We need 800 a year of the piece that carries a drone's lift motor on the end of its arm. Origin on the motor's axis, arm toward -x. Above sits the motor, with a 31.8 mm pilot and M4 threads at (±16, ±16); it lifts 245 N. Below are a tube clamp with M5 threads at x = -111 and -73, y = ±19, its near edge at x = -64, and a controller held by M4 screws at x = -14 and 12, y = ±33; its body, 74 mm along the arm and 54 mm across, lies against the piece, centred on the axis, with a recess 5 mm deep and 42 mm wide from its arm end to x = 22, which clears the heads of the motor's screws and the phase leads. The housing's lower half is held by M4 screws at (25, ±45) and (-50, ±33), its upper half by M3 screws at (51, 0) and (-20, ±47), and a lamp by an M4 screw at (-92, 0). Three 4 mm phase leads pass up at x = -33.5 and a lamp lead at x = -58. Cooling air must rise through to the motor. The housing leaves 56.5 mm round the axis, less toward the arm; damp air with spray mist flows through.

Everything bolts to one flat face or the other, so a flat plate does the job: 4.76 mm 7075-T6, cut by laser, then drilled and tapped in a jig and anodised.

The motor lifts the plate off the clamp, so bending is greatest at the first pair of clamp screws: 245 N × 73 mm = 17.9 N m. The plate is about 73 mm wide there, 62 mm without the two screw holes, a modulus of 233 mm³, so the stress is about 77 MPa; the alloy yields at about 500 MPa. The thickness also gives an M4 thread nearly seven turns, so no nuts are needed inside the housing.

The outline is a band drawn round the outermost screws; round the motor it stays within 56 mm of the axis. A 32 mm hole centres the motor. A 24 × 10 mm slot passes the phase leads and an 8 mm hole the lamp's lead, both with room for a grommet. For air there are a 36 × 14 mm slot beyond the motor's base and two pairs of holes, 16 and 14 mm, beside it. The controller's body covers 9 mm of the slot's width and about two fifths of each 14 mm hole, which leaves about 740 of their 1,170 mm² open.

The model, in build123d:

```python
"""Motor plate."""

import math
from collections import namedtuple
from build123d import *

PLATE = 4.76
PITCH = {3: 0.5, 4: 0.7, 5: 0.8, 6: 1, 8: 1.25}
CLEAR = {3: 3.4, 4: 4.5, 5: 5.5, 6: 6.6}
CLAMP_SCREWS = (-111, -73)
CLAMP_SCREW_Y = 19
POD_WELLS = [(25, 45), (-50, 33), (-50, -33), (25, -45)]
POD_SCREWS = [(51, 0), (-20, 47), (-20, -47)]
LAMP_X = -92
LAMP_LEAD, LAMP_HOLE, PHASE_SLOT = (-58, 0), 8, (-33.5, 10, 24)
ESC_SCREW = (-14, 12, 33)
PLATE_VENTS = [(-1, 35, 16), (-32, 27, 14)]  # each side of the arm: x, y, diameter
BASE_SCREW = 16
PILOT_HOLE = 32
DOWN = (0, 0, -1)
SIDES = (1, -1)
QUADRANTS = [(1, 1), (-1, 1), (-1, -1), (1, -1)]
Bore = namedtuple("Bore", "at along d depth tap tap_depth pitch ream flat", defaults=(0, 0, 0, 0, False))


def tapped(at, along, m, deep):
    """A coarse thread so deep, drilled three pitches further."""
    return Bore(tuple(at), tuple(along), round(m - PITCH[m], 1), deep + 3 * PITCH[m], m, deep)


def drill(holes):
    """Takes the holes out of the part that is being built."""
    tools = []
    for h in holes:
        r, mouth = (h.ream or h.d) / 2, (h.tap or h.ream or h.d) / 2
        steps = [(mouth, 0), (mouth, h.tap_depth), (r, h.tap_depth)] if h.tap else [(r, 0)]
        outline = [(0, 0), *steps, (r, h.depth), (0, h.depth + (0 if h.flat else r / math.tan(math.radians(59))))]
        tools.append(Plane(h.at, z_dir=h.along).location * Solid.revolve(Face(Wire.make_polygon([(x, 0, z) for x, z in outline])), 360, Axis.Z))
    for tool in tools:
        add(tool, mode=Mode.SUBTRACT)


def belt(*wheels):
    """The face inside a band drawn tight round circles (x, y, r), which are listed anticlockwise."""
    runs, edges = [], []
    for (x, y, r), (u, v, s) in zip(wheels, wheels[1:] + wheels[:1]):
        a = math.atan2(v - y, u - x) - math.acos((r - s) / math.hypot(u - x, v - y))
        runs.append((a, Vector(x + r * math.cos(a), y + r * math.sin(a)), Vector(u + s * math.cos(a), v + s * math.sin(a))))
    for (x, y, r), (a, _, p), (b, q, end) in zip(wheels, runs[-1:] + runs[:-1], runs):
        if (p - q).length > 1e-6:
            half = a + (b - a) % math.tau / 2
            edges.append(Edge.make_three_point_arc(p, (x + r * math.cos(half), y + r * math.sin(half)), q))
        edges.append(Edge.make_line(q, end))
    return Face(Wire(edges))


PLATE_SCREWS = [(x, k * CLAMP_SCREW_Y) for x in CLAMP_SCREWS for k in SIDES]
BASE_SCREWS = [(a * BASE_SCREW, b * BASE_SCREW) for a, b in QUADRANTS]
ESC_SCREWS = [(x, k * ESC_SCREW[2]) for x in ESC_SCREW[:2] for k in SIDES]
PLATE_HOLES = [*[tapped((*at, PLATE), DOWN, 4, PLATE + 2) for at in (*POD_WELLS, *ESC_SCREWS)], *[tapped((*at, PLATE), DOWN, 3, PLATE + 2) for at in POD_SCREWS],
               tapped((LAMP_X, 0, PLATE), DOWN, 4, PLATE + 2), *[Bore((*at, PLATE), DOWN, CLEAR[4], PLATE + 1) for at in BASE_SCREWS],
               Bore((0, 0, PLATE), DOWN, PILOT_HOLE, PLATE + 1)]


def plate_outline():
    end, (a, b, c, d), (nose, left, right) = CLAMP_SCREWS[0], POD_WELLS, POD_SCREWS
    with BuildSketch() as flat:
        add(belt((*nose, 4), (*a, 4.5), (*left, 4.5), (end, CLAMP_SCREW_Y, 6), (end, -CLAMP_SCREW_Y, 6), (*right, 4.5), (*d, 4.5)))
        with Locations(*PLATE_SCREWS):
            Circle(CLEAR[5] / 2, mode=Mode.SUBTRACT)
        with Locations((PHASE_SLOT[0], 0)):
            SlotOverall(PHASE_SLOT[2], PHASE_SLOT[1], rotation=90, mode=Mode.SUBTRACT)
        with Locations(LAMP_LEAD):
            Circle(LAMP_HOLE / 2, mode=Mode.SUBTRACT)
        with Locations((35, 0)):
            SlotOverall(36, 14, rotation=90, mode=Mode.SUBTRACT)
        for x, y, d in PLATE_VENTS:
            with Locations((x, y), (x, -y)):
                Circle(d / 2, mode=Mode.SUBTRACT)
    return flat.sketch


with BuildPart() as plate:
    extrude(plate_outline(), PLATE)
    drill(PLATE_HOLES)

result = plate.part
```
